This part closes one side of a freezer's machine deck, which holds compressors and mains wiring, and comes off for service. It lies on a flat steel frame with a 693 × 349 mm opening, whose face stands 1.2 mm inside the cabinet's side above it; the deck is 785 mm deep and reaches from 90 to 530 mm above the floor, where the cabinet begins. The frame takes 4.2 mm tapping screws at 20 and 765 mm from the back, 149 and 464 mm up, and at 230 and 555 mm from the back, 515 mm up. The part must be earthed, and the yearly need is 6,000, left and right together.

The frame behind is flat and already stiff, so the cover can be a plain sheet with no folds. DC01 of 1.2 mm fills the step exactly, and the cover ends flush with the cabinet's side. It is laser cut and powder-coated.

It measures 785 × 439.5 mm, which leaves 0.5 mm below the cabinet so that it can be lifted away without scraping paint.

The six holes are 5 mm for 4.2 mm screws, enough for the tolerance between two painted pieces. They lie symmetrically about the middle of the depth, so one part fits both sides. Paint insulates, so a toothed washer under one screw's head bites through it and bonds the cover to the frame.

The model, in CadQuery:

```python
"""Side cover, drawn lying flat: x = 0 is the middle of the deck's depth, y is the height above the floor, and z points out of the cabinet."""

import cadquery as cq


def grid(xs, ys):
    return [(x, y) for x in xs for y in ys]


D = 785
SKIRT, DECK = 90, 530  # lower and upper edge of the deck
COVER_T = 1.2
COVER_HOLES = [(230, 515), (D - 230, 515), *grid((20, D - 20), (149, 464))]

cover = (
    cq.Workplane("XY", origin=(-D / 2, SKIRT, 0))
    .box(D, DECK - 0.5 - SKIRT, COVER_T, centered=False)
    .faces(">Z")
    .workplane(origin=(-D / 2, 0, 0))
    .pushPoints(COVER_HOLES)
    .hole(5)
)

result = cover
```
